Last gear in a toy robot's wheel drive: it turns the axle. All distances run outward from the face of the motor, which lies in line with the axle.

Requirements:
- Driven by an 8-tooth nylon pinion, module 0.4, 20° involute, profile shift +0.35, with teeth from 4.0 to 6.9 mm and its axis 7.92 mm away. Ratio 4:1.
- Sits on a 2 mm steel axle, knurled there, whose inner end has a head 3 mm across and 0.5 mm thick.
- The motor's shaft ends at 4.3 mm, and the axle's bearing wall begins at 7.4 mm.
- The axle is 9 mm above the ground; the chassis floor below the gear has its top at 2.0 mm.
- Torque up to 16 mN m, 560 rpm, both ways.
- 600,000 a year.

Only 3.1 mm lies between the motor's shaft and the bearing wall, so the gear has to be short. Its 32 teeth are 2 mm wide, and the axle's head is sunk into a recess 0.5 mm deep in the back. Without the recess the head would touch the motor's shaft. A 4 mm boss on the other side stands 0.4 mm proud and runs against the bearing wall, which keeps the teeth off it.

With the shift of -0.35 that the pinion asks for, the gear is 13.3 mm across. It clears the chassis floor by about 0.3 mm.

At 16 mN m the teeth carry 16 / 6.4 = 2.5 N. Acetal takes that over 2 mm, and slides well on the nylon pinion and on the wall. The bore is 1.97 mm and grips the knurled axle over 1.9 mm. The gear is moulded in a plain two-part mould, since teeth, recess and boss all draw along the axis.

The model, in build123d:

```python
"""Wheel gear. z runs outward from its back, which lies 4.8 mm from the motor's face."""

from math import acos, cos, degrees, pi, radians, sin, tan
from build123d import *

DRAFT = 0.6  # on every moulded face deeper than LAND
LAND = 3
SLIP = 0.15  # play of the axle's head in its recess, on the diameter
CUT = Mode.SUBTRACT
GRIP = 1.97
MODULE = 0.4
SHIFT = 0.35
BACKLASH = 0.12
GEAR = 32
GEAR_W = 2


def polar(r, angle, about=(0, 0)):
    return about[0] + r * cos(radians(angle)), about[1] + r * sin(radians(angle))


def drawn(face, z0, z1, draft=None):
    """A face drawn from z0 to z1; deeper than LAND it narrows toward z1 by the draft."""
    depth = abs(z1 - z0)
    draft = DRAFT * (depth > LAND + 0.001) if draft is None else draft
    solid = Solid.extrude_taper(face, (0, 0, depth), draft) if draft else Solid.extrude(face, (0, 0, depth))
    return Pos(0, 0, z0) * (solid if z1 > z0 else solid.mirror(Plane.XY))


def pad(face, z0, z1, mode=Mode.ADD, draft=None):
    add(drawn(face, z0, z1, draft), mode=mode)


def post(places, d, z0, z1, mode=Mode.ADD, draft=None):
    """Round bosses or holes from z0 to z1."""
    depth = abs(z1 - z0)
    draft = DRAFT * (depth > LAND + 0.001) if draft is None else draft
    planes = [Plane((x, y, z0), (1, 0, 0), (0, 0, z1 - z0)) for x, y in places]
    tip = d / 2 - depth * tan(radians(draft))
    add([Solid.make_cone(d / 2, tip, depth, p) if draft else Solid.make_cylinder(d / 2, depth, p) for p in planes], mode=mode)


def teeth(count, shift=0.0, turn=0.0, module=MODULE):
    """Involute teeth of 20 degrees; one of them points at the angle turn."""
    pitch, pressure = module * count / 2, radians(20)
    base, root = pitch * cos(pressure), pitch - module * (1.45 - shift - 0.15 * (shift < 0))
    tip = pitch + module * (1 + shift - 0.1 * (shift > 0))
    involute = lambda a: tan(a) - a
    thick = module * (pi / 2 + 2 * shift * tan(pressure)) - BACKLASH * (0.5 - shift / 3)
    half = lambda r: degrees(thick / 2 / pitch + involute(pressure) - involute(acos(min(base / r, 1))))
    start = max(base, root)
    edges = []
    for k in range(count):
        at = turn + k * 360 / count
        rise, fall = ([polar(r, at + s * half(r)) for r in (start, (start + tip) / 2, tip)] for s in (-1, 1))
        feet = [polar(root, a) for a in (at - half(root), at + half(root), at + 360 / count - half(root))]
        edges += [Edge.make_three_point_arc(*rise), Edge.make_line(rise[2], fall[2]), Edge.make_three_point_arc(*fall[::-1]), Edge.make_line(feet[1], feet[2])]
        if root < base:
            edges += [Edge.make_line(feet[0], rise[0]), Edge.make_line(fall[0], feet[1])]
    face = Face(Wire(edges))
    return face if face.normal_at().Z > 0 else -face


def big_gear(z):
    pad(teeth(GEAR, -SHIFT, 180 / GEAR), z, z + GEAR_W)


AXLE_HEAD = (3, 0.5)

with BuildPart() as gear:
    big_gear(0)
    post([(0, 0)], 4, GEAR_W, GEAR_W + 0.4)
    post([(0, 0)], AXLE_HEAD[0] + SLIP, 0, AXLE_HEAD[1], CUT)
    post([(0, 0)], GRIP, 0, GEAR_W + 0.4, CUT)

result = gear.part
```
